Please design the rear cover of a benchtop plasma cleaner, through which mains, gas, air and the pump line pass. Dimensions in mm; seen from behind, x runs right from the middle and z up from the bench.

- Frame opening: 509.2 x 299.2, centred (0, 225); M4 threads 11 in from its edges; backing faces 1.9 behind the frame's face.
- Two 120 mm fans against the inside, at (-125, 308) blowing out and (126.5, 302) blowing in; M4 through screws, 105 square.
- Pump port at (-15, 139.3): its 40 mm flange is already in place when the cover goes on. A plate behind the cover has four M3 threads, 48 square.
- Gas unions, M14: (35, 102), (70, 102).
- Mains inlet (-215, 145), body 34.6 x 55.6, M3 screws 23 either side; pump socket (-145, 145), body 32.1 x 24.6, screws 20.5 either side.

No 12 mm finger may reach a fan. 200 a year.

Everything that leaves the cabinet at the back crosses this sheet, so its work is mainly holes. A flat blank of 1.9 mm DC01, laser cut and powder coated, takes them all in one set-up and lies flush with the frame. It measures 506.2 x 296.2 mm, with a 1.5 mm gap all round for the welded frame.

The pump port decides the order of assembly. Its flange is there first, so the hole is 44 mm and passes over the 40 mm rim with 2 mm to spare on each side. The four screws round it are M3 in 4 mm holes, because pipe and panel are located separately and will not agree exactly.

The fan grilles are cut into the panel itself, which saves two outside guards. Each has five rings of slots, 4 mm wide, with 3 mm of metal between rings and four 5 mm spokes. A 12 mm finger cannot pass.

The mains cut-outs, 35 x 56 and 32.5 x 25 mm, leave 0.2 mm round each body, and the gas unions go through 14.5 mm holes.

The panel carries the mains, and its powder coat keeps it from sure contact with the frame, so its screws alone could leave it live if a wire came loose. An M4 x 12 stud is therefore welded to its inside at (215, 135) before it is coated, and its thread and flange are masked. The wiring's designer is asked for a 2.5 mm² lead from there to the cabinet's protective earth, with an M4 ring terminal under a lock washer and nut.

The model, in CadQuery:

```python
"""Rear panel, seen from behind: x runs right and y up from the middle of the frame opening, 225 above the bench.

The places listed below have x as seen from the front and heights from the bench; from_behind() converts them.
"""

import math
import cadquery as cq


def corners(a, b, at=(0, 0)):
    """The four corners of a rectangle with half sides a and b."""
    return [(at[0] + i * a, at[1] + j * b) for i, j in ((-1, -1), (1, -1), (1, 1), (-1, 1))]


def either_side(half, at=(0, 0)):
    return [(at[0] - half, at[1]), (at[0] + half, at[1])]


SHEET = 1.9
CLEAR = {3: 3.4, 4: 4.5, 5: 5.5, 6: 6.6, 8: 8.5}  # clearance holes
WIDE = {3: 4, 4: 5.5, 5: 6, 8: 9}  # clearance holes where welded or folded pieces meet
BUSH_CLEAR = 0.5  # round the threaded bush of a fitting in a panel
KF_WEB = 3.9
WIDTH = 560
HEIGHT = 350
FOOT_H = 50
TUBE = 25.4
MID_Z = FOOT_H + HEIGHT / 2
OPEN_W = WIDTH - 2 * TUBE
OPEN_H = HEIGHT - 2 * TUBE
PANEL_GAP, PANEL_R, PANEL_SCREW = 1.5, 3, 11  # gap to the welded frame, corner radius, screws from the frame
AXIS_X, AXIS_Z = -126.5, 221
STUB_L, STUB_ROOT = 36, 73.5  # KF stubs; radius at which stubs end inside the shell
PUMP_Y, PUMP_DIP = 200, 30  # the pump stub leaves to the right, this many degrees under the level
VALVE_A = 50
PUMP_WAY = cq.Vector(math.cos(math.radians(PUMP_DIP)), 0, -math.sin(math.radians(PUMP_DIP)))
PUMP_FACE = cq.Vector(AXIS_X, PUMP_Y, AXIS_Z) + PUMP_WAY * (STUB_ROOT + STUB_L)
PIPE_X, _, PIPE_Z = (PUMP_FACE + PUMP_WAY * (KF_WEB + VALVE_A)).toTuple()
PORT_M = 3
PORT_SCREWS = corners(24, 24)
PORT_HOLE = 44
BULKHEADS, BULKHEAD_M = [(-70, 102), (-35, 102)], 14  # gas inlets in the rear panel
FAN_AT = (125, 308)
FAN_SCREWS = corners(52.5, 52.5)
SINK_FAN_AT = (AXIS_X, AXIS_Z + 81)
GRILLE_RADII = range(26, 56, 7)
GRILLE_SLOT = 4
GRILLE_SPOKE = 5
INLET_AT, INLET_CUT, INLET_SCREW = (215, 145), (35, 56), 23
OUTLET_AT, OUTLET_CUT, OUTLET_SCREW = (145, 145), (32.5, 25), 20.5
SOCKET_R = 2
EARTH_AT = (-215, 135)  # weld stud M4 x 12 on the inside, for the lead to protective earth; masked from the powder
EARTH_STUD = (5.5, 1), (4, 12)  # its flange and thread: diameter, height from the sheet


def panel_screws(w, h):
    return corners(w / 2 - PANEL_SCREW, h / 2 - PANEL_SCREW)


def shifted(points, at):
    return [(at[0] + x, at[1] + y) for x, y in points]


def polar(r, angle):
    return r * math.cos(math.radians(angle)), r * math.sin(math.radians(angle))


def panel_blank(w, h):
    """The outline and corner holes of the panel for a frame opening of w by h. A panel's outer face is z = 0."""
    return (
        cq.Workplane("XY")
        .rect(w - 2 * PANEL_GAP, h - 2 * PANEL_GAP)
        .extrude(-SHEET)
        .edges("|Z")
        .fillet(PANEL_R)
        .pushPoints(panel_screws(w, h))
        .hole(WIDE[4])
    )


def fan_grille(at=(0, 0)):
    """Rings of slots between four spokes."""
    slots = cq.Workplane("XY", origin=(at[0], at[1], 0))
    for r in GRILLE_RADII:
        spoke = math.degrees((GRILLE_SPOKE + GRILLE_SLOT) / 2 / r)
        inner, outer = r - GRILLE_SLOT / 2, r + GRILLE_SLOT / 2
        for quarter in range(45, 360, 90):
            start, middle, end = quarter + spoke, quarter + 45, quarter + 90 - spoke
            slots = (
                slots.moveTo(*polar(inner, start))
                .threePointArc(polar(inner, middle), polar(inner, end))
                .tangentArcPoint(polar(outer, end), relative=False)
                .threePointArc(polar(outer, middle), polar(outer, start))
                .tangentArcPoint(polar(inner, start), relative=False)
                .close()
            )
    return slots.extrude(-SHEET)


def from_behind(at):
    return -at[0], at[1] - MID_Z


panel = panel_blank(OPEN_W, OPEN_H)
for at in (FAN_AT, SINK_FAN_AT):
    panel = (
        panel.cut(fan_grille(from_behind(at)))
        .pushPoints(shifted(FAN_SCREWS, from_behind(at)))
        .hole(CLEAR[4])
    )
panel = (
    panel.pushPoints([from_behind((PIPE_X, PIPE_Z))])
    .hole(PORT_HOLE)
    .pushPoints(shifted(PORT_SCREWS, from_behind((PIPE_X, PIPE_Z))))
    .hole(WIDE[PORT_M])
    .pushPoints([from_behind(at) for at in BULKHEADS])
    .hole(BULKHEAD_M + BUSH_CLEAR)
)
for at, cut, screw in ((INLET_AT, INLET_CUT, INLET_SCREW), (OUTLET_AT, OUTLET_CUT, OUTLET_SCREW)):
    socket = (
        cq.Workplane("XY")
        .center(*from_behind(at))
        .rect(*cut)
        .extrude(-SHEET)
        .edges("|Z")
        .fillet(SOCKET_R)
    )
    panel = panel.cut(socket).pushPoints(either_side(screw, from_behind(at))).hole(CLEAR[3])
for d, high in EARTH_STUD:
    stud = cq.Workplane("XY", origin=(*from_behind(EARTH_AT), -SHEET)).circle(d / 2).extrude(-high)
    panel = panel.union(stud)

result = panel
```
